In a powered hip exoskeleton, two upright members behind the waist carry the drives' reaction from a rear cross beam into the belt. Design one of them.

- All fixings are M3 screws on one vertical line. Measured up from the lowest, the beam's two are at 0 and 28 mm, and those shared by belt and electronics housing at 48 and 108 mm.
- Beam and housing lie against its back face, in one plane. The belt lies against its front face.
- Worst load: 14.8 N m of fore-and-aft bending, greatest between the screws at 28 and 48 mm, in either direction.
- Worn outdoors, against sweaty cloth.
- The whole product should be light.
- 2,000 a year.

The bending is greatest over a 20 mm stretch and fades toward both ends, so I make a flat bar that is 23 mm wide there and tapers to 10 mm round ends.

The weakest section is at the 28 mm screw. After a 3.4 mm hole, about 19.3 mm of width is left. At 4 mm thick that gives 19.3 × 4² / 6 = 51 mm³, and 14.8 N m makes about 290 MPa. That is some 60% of the yield strength of 7075-T6, while 6061 would yield. At 3 mm thick the stress would be about 510 MPa, too much for 7075 as well.

A flat outline suits laser cutting, with no tool to pay for. The four holes are drilled in a jig, because the middle two lie where the bar is bent most and a drilled edge is cleaner than a burnt one. The wide corners stand out, so they are no notches, and their 23 mm radius only lets the edge run smoothly. The edge's only hollow corners are at the end screws, where it turns by 13° at most and the bending has faded out. Anodising protects it from sweat.

The model, in CadQuery:

```python
"""Lumbar stay.

y points up from midway between the belt's two screws, 78 mm above the lowest screw; z points back from the front face.
FRAME_UP and CASE_UP are the heights of the beam's and the housing's middle above the hip axis.
"""

import cadquery as cq

FRAME_UP = 66
STAY_PITCH, STAY_T, STAY_W, STAY_END_W = 128, 4, 23, 10
FOOT_SCREWS = (STAY_PITCH, 28)
CASE_UP = 130
CASE_MOUNTS = (STAY_PITCH, 60)


def corners_of(across, along, centre=(0, 0)):
    return [(centre[0] + i * across / 2, centre[1] + j * along / 2) for i, j in ((1, 1), (-1, 1), (-1, -1), (1, -1))]


MOUNT_HOLES = corners_of(*CASE_MOUNTS)
STAY_FOOT_HOLES = corners_of(*FOOT_SCREWS, (0, FRAME_UP - CASE_UP))
STAY_HOLES = sorted({(0, y) for _, y in MOUNT_HOLES + STAY_FOOT_HOLES})


def stay_outline():
    """It is widest where the drives' reaction bends it most: from the beam's upper screw to the belt's lower one."""
    half = [(wide / 2, y) for wide, (_, y) in zip((STAY_END_W, STAY_W, STAY_W, STAY_END_W), STAY_HOLES)]
    return (
        cq.Sketch()
        .polygon([*half, *[(-x, y) for x, y in reversed(half)], half[0]])
        .vertices(">X or <X")
        .fillet(STAY_W)
        .reset()
        .push([STAY_HOLES[0], STAY_HOLES[-1]])
        .circle(STAY_END_W / 2)
        .reset()
        .clean()
    )


stay = (
    cq.Workplane("XY")
    .placeSketch(stay_outline())
    .extrude(STAY_T)
    .faces(">Z")
    .workplane(origin=(0, 0, 0))
    .pushPoints(STAY_HOLES)
    .hole(3.4)
)

result = stay
```
